One shelf must suit bays with one full drawer or two half drawers. Datum: column's middle, frame's front, shelf's underside.

- Side walls: x ±278.5, screw points at y 36, z -12.5.
- Back wall: y 430, windows 30.4 x 2 at x -240, 0, 240; screw hole (full bays) at x 102.5, z -12.5. Plugging in pushes this wall back.
- Earth blades, 3 thick, pass from y 377 back at x -118.5, -85 and 176.5; the middle one's foot reaches x -55.
- Drawer sides: x ±263, or -263, -23, 32 and 272. Those below pass 1 under the shelf.
- Welded on: guides under the drawers' sides and, in half bays, a divider with its foot at x -12 to 12. Its top is screwed to the back wall, so that it carries the shelf's middle.
- The catches of the drawers below, 40 wide at x -70 or ±147.5, rise to z -4.3 and must stop at y 3.5; the walls beneath them reach z -16.
- A full drawer's pawl drops in at x -35.5, y 13.5, 37.5 and 73.5.

Allow 25 kg a drawer. Warm air must rise through. 4,000 a year.

A drawer's weight, a stop for the drawers below and a path for air all fit in one sheet: 1.5 mm galvanised steel, laser-cut and folded.

Side flanges 22 deep stiffen it and take the screws. A full drawer's sides run 14 from them, so its weight hardly bends the middle. Two half drawers put half their weight there, 25 kg in all, and the sheet alone would sag by far more than the 1 that is free below; the divider takes this weight to the back wall. At the back three tongues, 30 wide, rest in the wall's windows, and a tab folded down at x 102.5 holds the wall against the push in full bays.

Two front lips hang to z -12. That overlaps the catches by 7.7 and leaves 4 over the drawers' rear walls. They span only x 40 to 235 on each side, because the drawers' tall sides must pass beside them.

Slots of 4 x 13 let the pawl fall at its three positions only. Notches 7 wide clear the earth blades, with a wider one for the foot. Thirty-two slots of 60 x 5 let the warm air through.

The part in CadQuery (millimetres):

```python
"""Shelf."""

import cadquery as cq

WIDTH = 600
SHEET = 1.5
POST_W = 20
POST_X = WIDTH / 2 - POST_W  # inner face of the posts
WALL_X = POST_X - SHEET  # inner face of the side walls
POST_ROWS = (14, 36)  # rows of holes, from the frame's face
LAP_Y = 28  # rails and walls lap the posts from here
FRONT_W = 580
HALF_W = 285
HALF_X = (FRONT_W - HALF_W) / 2
FRAME_PILOT, FRAME_CLEAR = 3.7, 5.5  # for forming screws 4.8
BACK_Y = 430
BUS_X = (-192.5, 102.5)  # middle phase of the long and the short set of vertical bars
PE_X = -85
PE_Y = 377
PE_T = 3
PE_FOOT = 30
HALF_PE = (29, 165)
TEST = 36
DISCONNECTED = 60
SHELF_Y, SHELF_LIP, SHELF_SCREW_Z, SHELF_TONGUES = 2, 12, -12.5, (-240, 0, 240)
SHELF_LIP_X = (40, 235)
SHELF_FLANGE, SHELF_TAB_X, SHELF_TAB_W, SHELF_VENTS = 22, BUS_X[1], 28, (60, 220)
LATCH_Y = 73.5
LATCH_SPRING = 35
CAM_R = 20
CAM_GAP = 0.5
PAWL_X = 13
PAWL_SLOT = (4, 13)
LOW_FEEDER_AXIS_X = -63
SIDES = (-1, 1)


def spaced(number, pitch, middle=0):
    return [middle + (k - (number - 1) / 2) * pitch for k in range(number)]


def grid(us, vs):
    return [(u, v) for u in us for v in vs]


def block(x0, x1, y0, y1, z0, z1):
    return cq.Workplane("XY", origin=((x0 + x1) / 2, (y0 + y1) / 2, (z0 + z1) / 2)).box(abs(x1 - x0), abs(y1 - y0), abs(z1 - z0))


def folded_shelf():
    """Its front lips stop the fall catches of the drawers beneath; three tongues rest in the back wall, and a tab is screwed to it."""
    flat, tab = WALL_X - 2 * SHEET, SHELF_TAB_W / 2
    inner, outer = SHEET, 2 * SHEET  # bend radii

    shelf = block(-WALL_X, WALL_X, LAP_Y, BACK_Y, -SHELF_FLANGE, SHEET).edges("|Y and >Z").fillet(outer)
    shelf = shelf.cut(block(SHEET - WALL_X, WALL_X - SHEET, LAP_Y, BACK_Y, -SHELF_FLANGE, 0).edges("|Y and >Z").fillet(inner))
    shelf = shelf.union(block(-flat, flat, SHELF_Y + 2 * SHEET, LAP_Y, 0, SHEET))

    for side in SIDES:
        x0, x1 = side * SHELF_LIP_X[0], side * SHELF_LIP_X[1]
        lip = block(x0, x1, SHELF_Y, LAP_Y, -SHELF_LIP, SHEET).edges("|X and >Z and <Y").fillet(outer)
        lip = lip.cut(block(x0, x1, SHELF_Y + SHEET, LAP_Y, -SHELF_LIP, 0).edges("|X and >Z and <Y").fillet(inner))
        shelf = shelf.union(lip)

    shelf = shelf.union(cq.Workplane("XY").pushPoints(grid(SHELF_TONGUES, [BACK_Y])).rect(30, 5).extrude(SHEET))

    shelf = shelf.cut(cq.Workplane("XY").center(SHELF_TAB_X, BACK_Y).rect(SHELF_TAB_W + 4, 12).extrude(SHEET))
    x0, x1 = SHELF_TAB_X - tab, SHELF_TAB_X + tab
    bent_tab = block(x0, x1, BACK_Y - 10, BACK_Y, -SHELF_FLANGE, SHEET).edges("|X and >Z and >Y").fillet(outer)
    bent_tab = bent_tab.cut(block(x0, x1, BACK_Y - 10, BACK_Y - SHEET, -SHELF_FLANGE, 0).edges("|X and >Z and >Y").fillet(inner))
    shelf = shelf.union(bent_tab)

    pilot = cq.Workplane("XZ", origin=(SHELF_TAB_X, BACK_Y, SHELF_SCREW_Z)).circle(FRAME_PILOT / 2).extrude(SHEET)
    clear = cq.Workplane("YZ", origin=(0, POST_ROWS[1], SHELF_SCREW_Z)).circle(FRAME_CLEAR / 2).extrude(WALL_X, both=True)
    return shelf.cut(pilot).cut(clear)


def shelf_vents(*rows):
    points = grid(spaced(8, 22, -HALF_X) + spaced(8, 22, HALF_X), rows)
    return cq.Workplane("XY").pushPoints(points).slot2D(60, 5, 90).extrude(SHEET)


def pawl_slots():
    """A full drawer's pawl can fall only at connected, test and disconnected."""
    x = latch_seat() + LATCH_SPRING + PAWL_X
    points = [(x, LATCH_Y - out) for out in (0, TEST, DISCONNECTED)]
    return cq.Workplane("XY").pushPoints(points).rect(*PAWL_SLOT).extrude(SHEET)


def latch_seat():
    """x of the latch bar's shoulder, from which the pawl's place is counted."""
    return LOW_FEEDER_AXIS_X - CAM_R - CAM_GAP


shelf = folded_shelf().cut(shelf_vents(*SHELF_VENTS)).cut(pawl_slots())
for x in (PE_X, *spaced(2, 2 * HALF_X, HALF_PE[0])):  # round the earth blades
    shelf = shelf.cut(block(x - 3.5, x + 3.5, PE_Y - 2, BACK_Y, 0, SHEET))
shelf = shelf.cut(block(PE_X, PE_X + PE_FOOT + 2, BACK_Y - PE_T - 3, BACK_Y, 0, SHEET))

result = shelf
```
